Serological pipettes are pushed by hand into the nose of a pipette controller, and this part must grip and seal them. Their mouth ends measure 4.8 to 8.0 mm across. The push is up to 25 N, and a filled pipette must not drip for 30 seconds.

Take depths from the shoulder of the filter above, a flat face 9 mm across. From it a luer male spigot points down 8 mm, narrowing from 4.4 to 4.0 mm. Round the part sits a rigid cone that screws on. Its bore narrows from 22 mm at depth 3.5 to 15.9 mm at depth 35, where a lip with an 11.2 mm opening ends the space. Tightening the cone should leave no slack between shoulder and lip.

An overfill wets this part. It must then come out without tools and stand 20 minutes in an autoclave at 121 °C. Yearly need: 20,000.

One part has to seal every mouth end from 4.8 to 8.0 mm, so the bore tapers from 9.3 to 4.3 mm over 22 mm. An 8.0 mm end meets it 5.7 mm up and a 4.8 mm end 19.8 mm up. A step to 3.3 mm above the taper grips a thin pipette that is pushed further.

Silicone stretches enough to grip and survives the autoclave. It is moulded with a pin from each end, which keeps flash off the sealing bore.

Six ribs along the mouth, 7.6 mm across their crests, steady thick pipettes. Air could pass between them, so the seal forms beyond.

The upper bore, 3.6 to 3.3 mm, stretches over the 4.4 to 4.0 mm spigot. The part is 35.4 mm long in a 35 mm space, so the cone squeezes it by 0.4 mm. Outside, seven rings follow the cone with 0.1 mm of clearance. They keep the holder central.

The part in CadQuery (millimetres):

```python
"""Pipette holder, mouth down. Depths here count from z = 0, which lies 26 mm above the filter's shoulder."""

import cadquery as cq

CONE_NECK = 29.5
CONE_TIP = 63
CONE_D = (34.5, 33.5, 26, 19.5)  # the cone's outside; the last two are at CONE_NECK and CONE_TIP
CONE_WALL = 2
HOLDER_TOP, HOLDER_WAIST, HOLDER_END = 26, 35, CONE_TIP - CONE_WALL
HOLDER_RIBS = [HOLDER_END - 1 - 4.9 * k for k in range(7)][::-1]
MOUTH, THROAT, TAPER = 9.3, 4.3, 22  # nose for serological pipettes
HOLDER_BORE, STEADIES, STEADY_BORE, STEADY_WIDE = 3.3, 6, 7.6, 1.2  # ribs along the mouth steady a thick pipette, which seals beyond them


def turned(outline):
    """A body of revolution from (radius, place along the axis)."""
    return cq.Workplane("YZ").polyline(outline).close().revolve(360, (0, 0, 0), (0, 1, 0))


end = HOLDER_END + 0.4  # squeezed by the cone's lip
neck, tip = CONE_D[2] / 2 - CONE_WALL, CONE_D[3] / 2 - CONE_WALL + 0.2
crest = lambda depth: neck + (tip - neck) * (depth - CONE_NECK) / (HOLDER_END - CONE_NECK) - 0.1
outside = [p for t in HOLDER_RIBS for p in ((6.3, 1.2 - t), (crest(t), 0.7 - t), (crest(t + 0.7), -0.7 - t), (6.3, -1.2 - t))]
mouth, throat = 0.6 - end, TAPER + 0.6 - end
bore = [(MOUTH / 2 + 0.5, -end), (MOUTH / 2, mouth), (THROAT / 2, throat), (HOLDER_BORE / 2, throat + 0.8), (HOLDER_BORE / 2, -HOLDER_WAIST), (1.8, -HOLDER_TOP)]
holder = turned([(6.3, -HOLDER_TOP), *outside[:-1], (7, -end), *bore])
steady = (
    cq.Workplane("XZ")
    .polyline([(MOUTH / 2 + 0.3, mouth), (MOUTH / 2 + 0.3, mouth + 9), (STEADY_BORE / 2 - 0.05, mouth + 9), (STEADY_BORE / 2, mouth + 1.8)])
    .close()
    .extrude(STEADY_WIDE / 2, both=True)
)
for k in range(STEADIES):
    holder = holder.union(steady.rotate((0, 0, 0), (0, 0, 1), 360 / STEADIES * k))

result = holder
```
